Design the soft covering for the left handle of a pair of hand snips. It cushions a squeeze of up to 100 N, thousands of times a day, and must be easy to spot among leaves.

The handle is a painted U-channel of 1.5 mm steel, open toward the other handle, about 11 mm wide and 5 to 11 mm deep. With the blade pivot at the origin and x outward, its back passes through (21.3, -48), (18.9, -64), (20.3, -101) and (18.2, -124), and the steel stops at y = -123.5. A staked steel tongue stands 0.3 mm proud of the back at (21.6, -47). It is the end of a 2.5 mm steel plate that lies in the channel's middle plane, from the back in to x = 15 and rearward to y = -49. There is a 3.2 mm hole in the back at (18.5, -113).

A return spring works in the channel ahead of y = -41, so keep clear of it. A locking loop with a 6.8 mm inside radius slips over the tail near y = -108.

Sap, rain and oil will reach it. Quantity: 200,000 a year. We have no dip-coating line.

Soft red TPE moulded over the steel does what a dipped coat would, without the tank. It covers both faces of the channel, so it can't peel off from an open edge along the sides.

The skin is 1.2 mm thick. That buries the tongue's 0.3 mm and brings the back to the loop's 6.8 mm radius. Half-round lips cover the steel rims, which would otherwise press into the fingers.

The front edge is cut on a slant and starts at about y = -42, behind the spring. At the rear the skin runs on past the steel and tapers, so the loop slides on easily. It ends in a small nub at y = -133.

Inside, a 5 mm spot over the hole is left bare, where the mould's core holds the channel's tail steady. TPE fills the hole itself and keys the skin to the steel.

The part in CadQuery (millimetres):

```python
"""Left grip."""

import math
import cadquery as cq

STRIP = 2.5
RIVET_HOLE = 3.2
SPRING_Y = -36.5
SEAT_X = 15
PEG_W = 4.6
TENON_AT, TENON_L, TENON_PROUD, TANG_END_W = cq.Location((21.6, -47, 0), (0, 0, 1), -17), 4.5, 0.3, 6
TENON = [(TENON_AT * cq.Location((x, side * TENON_L / 2, 0))).toTuple()[0][:2]
         for x, side in ((-TANG_END_W, -1), (TENON_PROUD, -1), (TENON_PROUD, 1))]
SHEET, FLARE, SLANT, DRAW_DEPTH = 1.5, 3, 17, 26  # the sheet bears 200 N on the grips at 0.6 of its yield
NOSE_PLAY = 0.15  # the handle's front end is drawn as pressed, a little wider than the steel strip that it closes on
NOSE_R = (STRIP + NOSE_PLAY) / 2 + SHEET  # the nose is flat right out to its back
NOSE = [(-24, 21.1, 10.3, NOSE_R, SLANT)]
SHOULDER = [(-27, 22.9, 11.2, 3.5, 14), (-30.5, 24.3, 11.9, 4.6, 10), (-34.5, 24.8, 12.1, 5.2, 5)]
LEG = [(-38.5, 24.3, 11.8, 5.3, 0), (-43, 22.9, 11.1, 5.3, 0), (-48, 21.3, 10.1, 5.4, 0), (-54, 19.7, 9.4, 5.5, 0), (-60, 18.9, 9.3, 5.6, 0),
       (-68, 18.9, 9.8, 5.7, 0), (-79, 19.4, 11, 5.7, 0), (-90, 20, 12.2, 5.7, 0), (-101, 20.3, 13.1, 5.6, 0), (-110, 20.1, 13.3, 5.6, 0),
       (-118, 19.3, 13.2, 5.3, 0), (-124, 18.2, 13, 4.6, 0)]
EAR = (10.3, -27.4)
HANDLE_END = -123.5
SKIN, LIP_SET = 1.2, 0.3  # the skin keeps its thickness up to the dip line
TRIM_TOLERANCE = 0.1  # the skin lies tight on the trimmed rim; it is drawn round the longest rim that the trim leaves
TANG_TAIL = [(SEAT_X, SPRING_Y), (SEAT_X, SPRING_Y - PEG_W / 2), *TENON, (21.6, -44.7), (24, SPRING_Y)]  # the skin closes round it
DIP_LINE = cq.Plane(origin=(17, -44, 0), xDir=(0, 0, 1),
                    normal=(math.sin(math.radians(SLANT)), -math.cos(math.radians(SLANT)), 0))
TAIL = [(-126.5, 0.86), (-128.5, 0.64), (-130.2, 0.28)]  # (y, scale) of the last section, shrunk toward the drip nub
NUB_X, NUB_ROOT, NUB_ROOT_R, NUB_R, NUB_END = 15.3, -129, 2.1, 1.5, -133
STRAP_AT = cq.Location((21, -113.5, 0), (0, 0, 1), -7)
BARE_AT, BARE_D = STRAP_AT * cq.Location((-2.5, 0, 0), (0, 1, 0), 90), 5  # the bare spot inside the grip, where the mould's core holds the steel
STRAP_R = 6.8


def row_plane(row):
    """A row's plane: its origin is on the back of the steel, x points outward and y up."""
    y, back, _, _, slant = row
    angle = math.radians(slant)
    return cq.Plane(origin=(back, y, 0), xDir=(math.cos(angle), math.sin(angle), 0),
                    normal=(math.sin(angle), -math.cos(angle), 0))


def u_points(row, out, depth):
    """The U that lies `out` outside the steel's face and ends `depth` from its back: rim, tangent, back, tangent, rim."""
    radius, flare = row[3], math.radians(0 if row in NOSE else FLARE)
    way = cq.Vector(-math.cos(flare), math.sin(flare))
    tangent = cq.Vector(-radius, 0) + cq.Vector(way.y, -way.x) * (radius + out)
    rim = tangent + way * (depth - radius)
    return [(rim.x, rim.y), (tangent.x, tangent.y), (out, 0), (tangent.x, -tangent.y), (rim.x, -rim.y)]


def channel(out, depth):
    """The solid within the handle's U, `out` outside the steel's face."""
    sections = []
    for row in NOSE + SHOULDER + LEG:
        points = u_points(row, out, depth)
        sections.append(
            cq.Workplane(row_plane(row))
            .moveTo(*points[0])
            .lineTo(*points[1])
            .threePointArc(points[2], points[3])
            .lineTo(*points[4])
            .close()
            .val()
        )
    return cq.Workplane(obj=cq.Solid.makeLoft(sections))


def handle_shell(trim=0):
    """The pressed U, with its rim and its end left long by `trim`."""
    rim = [(x - trim, y - (back - x) * math.tan(math.radians(slant))) for y, back, x, _, slant in SHOULDER + LEG]
    front = 30
    plan = (  # the trim line
        cq.Workplane("XY")
        .moveTo(*EAR)
        .spline(rim, includeCurrent=True)
        .lineTo(front, rim[-1][1])
        .lineTo(front, EAR[1])
        .close()
        .extrude(10, both=True)
    )
    end = cq.Workplane("XZ", origin=(0, HANDLE_END - trim, 0)).rect(100, 100).extrude(10)
    # the hole in the back, which the TPE fills to key the grip
    rivet = cq.Workplane(cq.Plane(BARE_AT)).circle(RIVET_HOLE / 2).extrude(10, both=True)
    return (
        channel(0, DRAW_DEPTH)
        .cut(channel(-SHEET, DRAW_DEPTH + 2))
        .intersect(plan)
        .cut(end)
        .cut(rivet)
    )


def grip_insert():
    """The steel that a grip covers: the handle, with the tail of the tang in it."""
    tang = cq.Workplane("XY").polyline(TANG_TAIL).close().extrude(STRIP / 2, both=True)
    return handle_shell(TRIM_TOLERANCE).union(tang)


def grip_section(row):
    """An even skin on both sides of the steel, with a round lip over each rim."""
    depth, lip = row[1] - row[2] - LIP_SET, SHEET / 2 + SKIN
    outer, inner = u_points(row, SKIN, depth), u_points(row, -SHEET - SKIN, depth)
    return (
        cq.Workplane(row_plane(row))
        .moveTo(*outer[0])
        .lineTo(*outer[1])
        .threePointArc(outer[2], outer[3])
        .lineTo(*outer[4])
        .sagittaArc(inner[4], lip)
        .lineTo(*inner[3])
        .threePointArc(inner[2], inner[1])
        .lineTo(*inner[0])
        .sagittaArc(outer[0], lip)
        .close()
        .val()
    )


def make_left_grip():
    sections = [grip_section(row) for row in SHOULDER + LEG]
    last = sections[-1].translate(cq.Vector(-NUB_X, -LEG[-1][0], 0))
    tail = [last.scale(size).translate(cq.Vector(NUB_X, y, 0)) for y, size in TAIL]
    above_dip = cq.Workplane(DIP_LINE).rect(100, 100).extrude(-50)
    nub_profile = (
        cq.Sketch()
        .polygon([(0, NUB_END), (NUB_R, NUB_END), (NUB_ROOT_R, NUB_ROOT), (0, NUB_ROOT + NUB_ROOT_R), (0, NUB_END)])
        .vertices(">(1,-1,0)")
        .fillet(NUB_R - 0.2)
    )
    nub = (  # the drip nub
        cq.Workplane("XY", origin=(NUB_X, 0, 0))
        .placeSketch(nub_profile)
        .revolve(360, (0, 0, 0), (0, 1, 0))
    )
    bare = cq.Workplane(cq.Plane(BARE_AT)).circle(BARE_D / 2).extrude(-STRAP_R)
    return (
        cq.Workplane(obj=cq.Solid.makeLoft(sections))
        .union(cq.Workplane(obj=cq.Solid.makeLoft([sections[-1], *tail])))
        .cut(above_dip)
        .union(nub)
        .cut(bare)
        .cut(grip_insert())
    )


result = make_left_grip()
```
